A sheet bridge over a motor in a robot arm carries a cable conduit. One side of it ends in a short lip and needs a leg down to the frame. Datum: motor axis; x forward, y toward this side, z up from the frame's pads.

- Pads: M4 threads at x 0 and 12, y 48.5 mm
- Lip: outer face at y 40, z 106 to 126, x 8 to 36 mm; the joint is permanent
- User panel: two M4 screws through lip and leg at x 17 and 30, z 114.5 mm
- Cable plug on the inner face: two M3 screws at x 3 and 27, z 65 mm
- Arm cover's inside: y 56 mm at the pads; at z 122 about 43 mm at x 8, but 39 mm at x −6
- Load: 9 N sideways at the top
- 2,000 a year

One strip of 1.5 mm DC01, laser cut and bent once, links pads and lip. Its foot turns outward to y 53, where a driver reaches the screws from above. The upright lies against the lip's outer face and overlaps it by 16 mm, enough for welding. Zinc plating follows the welding.

The side view follows the neighbours. The foot is only 23 mm wide, for two screws 12 mm apart. Above it the leg widens forward to x 36, to reach the plug's and panel's screws. Near the top its rear edge steps forward from x −6 to 8, because the cover closes in there and would touch it.

As a free-standing post the leg sees 9 × 121 / 8.6 = 127 MPa at the bend. That is below the steel's yield of at least 140 MPa, and the bridge stiffens it further.

CAD program (build123d, mm):

```python
"""Bracket leg. It stands on the arm's right, at negative y: the brief's y is -y here. x and z are as in the brief."""

import math
from typing import NamedTuple
from build123d import *

CENTRE = [(0, 0)]
PITCH = {3: 0.5, 4: 0.7, 5: 0.8, 6: 1, 8: 1.25, 10: 1, 12: 1, 14: 1, 16: 1, 20: 1.5, 36: 1.5}
CLEAR = {3: 3.4, 4: 4.5, 5: 5.5, 6: 6.6, 8: 9}
DRILL_POINT = 140
SHEET = 1.5


class Holes(NamedTuple):
    """A set of like holes. kind: through, blind (ends in the drill's point), flat (counterbore) or ream; thread: tapped length at size d."""
    spots: list
    way: tuple
    d: float
    depth: float
    kind: str = "through"
    thread: float = 0


def both_sides(*points):
    return [(x, side * y) for x, y in points for side in (1, -1)]


PLUG_SCREW_GAP = 24
TOP_Z = 422.5
COVER_WALL = 2.5
PANEL_Z = TOP_Z - COVER_WALL
PANEL_SPLIT = 36
PANEL_EAR_Z = 408.5
PANEL_EAR_SCREWS = (17, 30)
POST_Z = 294
BRACKET_HALF = 40
BRACKET_FOOT = 53
BRACKET_REAR_EDGE, BRACKET_FRONT_EDGE = [(8, 400), (-6, 385)], [(PANEL_SPLIT, 335), (17, 310)]
BRACKET_FEET = both_sides((0, 48.5), (12, 48.5))
ARM_PLUG_X, ARM_PLUG_Z = 15, 359


def disc(d, z0, z1, at=CENTRE, mode=Mode.ADD):
    with Locations(*[(x, y, (z0 + z1) / 2) for x, y in at]):
        Cylinder(d / 2, abs(z1 - z0), mode=mode)


def seat(spot, way):
    """The place of a screw whose head bears at spot and whose shank runs along way."""
    return Plane(spot, z_dir=-Vector(way)).location


def drill(*sets):
    tools = []
    for h in sets:
        bit = h.d - PITCH[h.d] if h.thread else h.d - 0.2 if h.kind == "ream" else h.d
        point = bit / 2 / math.tan(math.radians(DRILL_POINT / 2))
        if h.kind == "ream":
            floor = [(h.d, h.depth), (bit, h.depth), (bit, h.depth + 1), (0, h.depth + 1 + point)]
        elif h.kind == "blind":
            floor = [(h.d, h.thread), (bit, h.thread)] * bool(h.thread) + [(bit, h.depth), (0, h.depth + point)]
        else:
            floor = [(h.d, h.depth + (over := 0.5 * (h.kind == "through"))), (0, h.depth + over)]
        outline = Wire.make_polygon([(d / 2, 0, -z) for d, z in [(0, -0.5), (h.d, -0.5), *floor]])
        tool = Solid.revolve(Face(outline), 360, Axis.Z)
        tools += [tool.moved(seat(spot, h.way)) for spot in h.spots]
    add(tools, mode=Mode.SUBTRACT)


def bent_section(plane, middle, t):
    """A sheet's section along its middle line, with square bends of inside radius t."""
    ways = [(Vector(b) - Vector(a)).normalized() for a, b in zip(middle, middle[1:])]
    normals = [Vector(-w.Y, w.X) for w in ways]
    shifts = [normals[0], *[a + b for a, b in zip(normals, normals[1:])], normals[-1]]
    left, right = ([Vector(p) + n * (s * t / 2) for p, n in zip(middle, shifts)] for s in (1, -1))
    with BuildSketch(plane) as section:
        add(Face(Wire.make_polygon(left + right[::-1])))
        for k, (a, b) in enumerate(zip(ways, ways[1:]), 1):
            inner, outer = (left[k], right[k]) if a.cross(b).Z > 0 else (right[k], left[k])
            fillet(section.vertices().sort_by_distance(inner)[0], t)
            fillet(section.vertices().sort_by_distance(outer)[0], 2 * t)
    return section.sketch


BRACKET_H = PANEL_Z - POST_Z
ARM_PLUG_SCREWS = [ARM_PLUG_X + s * PLUG_SCREW_GAP / 2 for s in (1, -1)]


def bracket_strip(middle):
    """A bent strip with this middle line, trimmed to the bracket's side view."""
    rear, front = ([(x, z - POST_Z) for x, z in edge] for edge in (BRACKET_REAR_EDGE, BRACKET_FRONT_EDGE))
    extrude(bent_section(Plane.YZ, middle, SHEET), 50, both=True)
    with BuildSketch(Plane.XZ) as side:
        Polygon((rear[0][0], BRACKET_H + 1), *rear, (rear[1][0], -1), (front[1][0], -1), *front[::-1], (front[0][0], BRACKET_H + 1), align=None)
    extrude(side.sketch, BRACKET_FOOT + 1, both=True, mode=Mode.INTERSECT)
    disc(CLEAR[4], 0, SHEET, BRACKET_FEET, Mode.SUBTRACT)
    drill(*[Holes([(x, -BRACKET_FOOT, z - POST_Z) for x in places], (0, 1, 0), CLEAR[d], 2 * BRACKET_FOOT) for places, z, d in ((ARM_PLUG_SCREWS, ARM_PLUG_Z, 3), (PANEL_EAR_SCREWS, PANEL_EAR_Z, 4))])


BRACKET_LEG_TOP = PANEL_Z - 4

leg = BRACKET_HALF + SHEET / 2
with BuildPart() as part:
    bracket_strip([(-BRACKET_FOOT, SHEET / 2), (-leg, SHEET / 2), (-leg, BRACKET_LEG_TOP - POST_Z)])

result = part.part
```
